This panel closes the left side of a painted media cabinet, 2,000 a year, between a floor and a top 668 mm apart, and carries 600 N down and 260 N at a door hinge. Forward from the front face of a 6 mm back, which laps 13 mm onto it and must not show from the side, its front edge lies at 355; floor and top have 8 mm dowel bores at 48, 176 and 332, 9 mm in from the inner face, and floor screws rise at 80 and 300. On the inner face come dowelled rails (277 and 309 forward, 9 below the top; 12 forward, 14 and 46 below), hinge plates at 302 with screws 214 and 246 mm above and below mid-height, and 5 × 9 mm shelf pins at 37 and 288, adjustable by 50 mm each way; back screws and 4 mm front biscuits sit at mid-height and ±160 and ±256.

Almost everything meets the inner face, so I use 18 mm plywood and machine it with that face up: sawn, drilled, rebated and slotted in one setting. Only the edge holes need a jig. The load is slight, 600/(18 × 355) = 0.09 MPa.

Behind the back's seat the outer 5 mm of the panel runs on for 6 mm. That lip covers the back's edge from the side and makes the panel 361 mm deep overall.

Rail dowel holes are 13 mm deep, which leaves 5 mm under the painted outer face. Shelf holes are 10 mm deep for 9 mm pins, in five levels 32 mm apart, so a shelf moves 64 mm each way. Hinge screws get 2.5 mm pilots; how they stand the 260 N pull is to be tested. Three slots, 8 mm deep, in the front edge locate the moulding.

The part in OpenSCAD (millimetres):

```openscad
// Left end.

$fn = 96;
eps = 0.01;

function row(number, pitch) = [for (k = [0 : number - 1]) pitch * (k - (number - 1) / 2)];

DOOR_H = 662;
GAP = 3;
DOOR_T = 20;
// the 32 mm cabinet system
SYSTEM = 32;
PLATE_SETBACK = 37;
PIN_D = 5;
HINGE_LEVELS = row(2, 460);
PLATE_T = 3;
PIN_DEPTH = 9;
PIN_LEVELS = row(5, SYSTEM);
DOWEL_D = 8;
DOWEL_L = 30;
DOWEL_IN_FACE = 12;
DOWEL_IN_END = DOWEL_L - DOWEL_IN_FACE;
BISCUIT_T = 4;
BISCUIT_DEPTH = 8;
BISCUIT_CUTTER = 100;
BISCUIT_LEVELS = row(3, 256);
FITTING_L = 16;
FITTING_PILOT = 2.5;
BACKING_L = 25;
BACKING_PILOT = 2.1;
LONG_L = 50;
LONG_PILOT = 2.8;
BOARD = 18;
WING_DEPTH = 355;
NOSE = 12;
DOOR_SETBACK = 8;
BACK_T = 6;
BACK_LAP = 13;
BACK_PITCH = 160;
TOP_RAIL_W = 60;
INSIDE_SETBACK = 32;
PIN_Y = [-37, -288];
DOWEL_Y = [-48, -176, -332];
SCREW_Y = [-80, -300];
BAY_H = DOOR_H + 2 * GAP;
DOOR_BACK = DOOR_SETBACK + DOOR_T - NOSE; // behind the panels' front edges
APRON_H = 60;
APRON_T = 24;

// Spots on the panel's inner face, as [y, z]
TOP_RAIL_Y = INSIDE_SETBACK + TOP_RAIL_W / 2 - WING_DEPTH;
RAIL_DOWELS = [for (y = row(2, SYSTEM)) [TOP_RAIL_Y + y, BAY_H / 2 - BOARD / 2]];
REAR_RAIL_DOWELS = [for (z = row(2, SYSTEM)) [-APRON_T / 2, BAY_H / 2 - APRON_H / 2 + z]];
PINS = [for (y = PIN_Y, z = PIN_LEVELS) [y, z]];
PLATE_Y = DOOR_BACK - WING_DEPTH + PLATE_SETBACK;
PLATE_SCREWS = [for (level = HINGE_LEVELS, z = row(2, SYSTEM)) [PLATE_Y, level + z]];

// a hole down from z = 0
module hole(d, depth) {
    translate([0, 0, -depth])
        cylinder(d = d, h = depth + eps);
}

// holes into the inner face
module inner_holes(spots, d, depth) {
    for (p = spots)
        translate([BOARD / 2, p[0], p[1]])
            rotate([0, 90, 0])
                hole(d, depth);
}

// holes up into the bottom end
module bottom_holes(spots, d, depth) {
    for (y = spots)
        translate([0, y, -BAY_H / 2])
            mirror([0, 0, 1])
                hole(d, depth);
}

module panel() {
    difference() {
        translate([-BOARD / 2, -WING_DEPTH, -BAY_H / 2])
            cube([BOARD, WING_DEPTH, BAY_H]);

        // dowels in the top and bottom ends
        for (y = DOWEL_Y)
            translate([0, y, BAY_H / 2])
                hole(DOWEL_D, DOWEL_IN_END + 1);
        bottom_holes(DOWEL_Y, DOWEL_D, DOWEL_IN_END + 1);

        // top rail, shelf pins and hinge plates on the inner face
        inner_holes(RAIL_DOWELS, DOWEL_D, DOWEL_IN_FACE + 1);
        inner_holes(PINS, PIN_D, PIN_DEPTH + 1);
        inner_holes(PLATE_SCREWS, FITTING_PILOT, FITTING_L + 1 - PLATE_T);

        // screws up through the bottom board
        bottom_holes(SCREW_Y, LONG_PILOT, LONG_L + 1 - BOARD);

        // screws through the back
        for (z = row(3, BACK_PITCH))
            translate([(BOARD - BACK_LAP) / 2, 0, z])
                rotate([-90, 0, 0])
                    hole(BACKING_PILOT, BACKING_L + 1 - BACK_T);
    }
}

module biscuit_slots() {
    for (z = BISCUIT_LEVELS)
        translate([0, BISCUIT_DEPTH - BISCUIT_CUTTER / 2 - WING_DEPTH, z])
            rotate([0, 90, 0])
                cylinder(d = BISCUIT_CUTTER, h = BISCUIT_T, center = true, $fn = 360);
}

// the lip of the back's rebate
module lip() {
    translate([-BOARD / 2, -eps, -BAY_H / 2])
        cube([BOARD - BACK_LAP, BACK_T + eps, BAY_H]);
}

difference() {
    union() {
        difference() {
            panel();
            biscuit_slots();
        }
        lip();
    }
    inner_holes(REAR_RAIL_DOWELS, DOWEL_D, DOWEL_IN_FACE + 1);
}
```
